- Body of an undriven wheel on a hospital cart carrier; it turns on a fixed 30 mm axle.
- Datum: the tread's middle plane, outboard positive.
- The tread is moulded on: 250 mm outside, 15 mm thick, 50 mm wide.
- Two sealed ball bearings, 30 × 62 × 16, stand at −24 to −8 and 6 to 22. A 14 mm spacer parts their inner rings.
- A 38 mm spacer touches the inboard bearing's inner ring and turns with neither wheel nor hub.
- Fixed plates stand at −38 and +36.
- Worst load in a curve: 4 kN radial, 0.4 kN sideways.
- Floors are washed. Needed: 100 a year.

I cast the hub in iron. A solid steel disc of 220 × 56 mm would weigh 16.7 kg, and about two thirds would become chips; the casting has roughly 5 kg left after turning. At 100 a year a simple sand pattern is worth having.

A 12 mm web joins an 86 mm boss to a rim about 9 mm thick. The cast faces have 5° of draft and 6 mm fillets, so the pattern draws and the corners don't tear.

Both bearings share one 62 mm bore, machined from the outboard side, so they line up. It is held to N7 because the outer rings turn under the load. Inboard, a 4 mm lip with a 55 mm hole stops the first bearing and clears the 38 mm spacer. Outboard, a groove takes a circlip. The boss is 56 mm wide, which leaves 10 and 8 mm to the plates.

The model, in build123d:

```python
"""Rear hub."""

import math
from build123d import *

SEAT_GRIP = 0.012
REAR_W = 50
REAR_HUB_D, REAR_BOSS_D, REAR_BOSS_W, REAR_WEB = 220, 86, 56, 12
REAR_BEARING = (30, 62, 16)  # 6206
AXLE_SPACER_L = 14


def outline(points, plane=Plane.XY):
    """A closed sketch through (x, y) or (x, y, corner radius)."""
    corners = [p[:2] for p in points]
    if sum(a[0] * b[1] - a[1] * b[0] for a, b in zip(corners, corners[1:] + corners[:1])) < 0:
        corners.reverse()
    with BuildSketch(plane) as sketch:
        Polygon(*corners, align=None)
        for x, y, radius in (p for p in points if len(p) == 3 and p[2]):
            fillet(sketch.vertices().sort_by_distance((x, y, 0))[0], radius)
    return sketch.sketch


def boss(d, z, at=((0, 0),), plane=Plane.XY, mode=Mode.ADD):
    with BuildSketch(plane.offset(z[0])) as sketch:
        with Locations(*at):
            Circle(d / 2)
    extrude(sketch.sketch, amount=z[1] - z[0], dir=plane.z_dir, mode=mode)


def holes(d, z, at=((0, 0),), plane=Plane.XY):
    boss(d, z, at, plane, Mode.SUBTRACT)


def turned(points, mode=Mode.ADD):
    """Revolves (radius, z) points about z."""
    revolve(outline(points, Plane.XZ), Axis.Z, mode=mode)


REAR_SEAT = (-AXLE_SPACER_L / 2 - REAR_BEARING[2] - 1, AXLE_SPACER_L / 2 + REAR_BEARING[2] - 1)
REAR_GROOVE, REAR_LIP_D = (65, 2.15), 55  # DIN 472


def rear_hub_face(side, stock=0):
    """One cast face of the hub, from the boss to the rim, with its draft and fillets."""
    boss_r, rim_r, web, lean = REAR_BOSS_D / 2, REAR_HUB_D / 2 - 9, REAR_WEB / 2, math.tan(math.radians(5))
    boss_z, rim_z = REAR_BOSS_W / 2 + stock, REAR_W / 2 + stock
    return [(boss_r - lean * (boss_z - web), side * boss_z), (boss_r, side * web, 6), (rim_r, side * web, 6), (rim_r + lean * (rim_z - web), side * rim_z)]


seat, end, rim_r, rim_z = (REAR_BEARING[1] - SEAT_GRIP) / 2, REAR_BOSS_W / 2, REAR_HUB_D / 2, REAR_W / 2
with BuildPart() as hub:
    turned([(REAR_LIP_D / 2, -end), *rear_hub_face(-1), (rim_r, -rim_z), (rim_r, rim_z), *reversed(rear_hub_face(1)),
            (seat + 1, end), (seat, end - 1), (seat, REAR_SEAT[0]), (REAR_LIP_D / 2, REAR_SEAT[0])])
    holes(REAR_GROOVE[0], (REAR_SEAT[1], REAR_SEAT[1] + REAR_GROOVE[1]))

result = hub.part
```
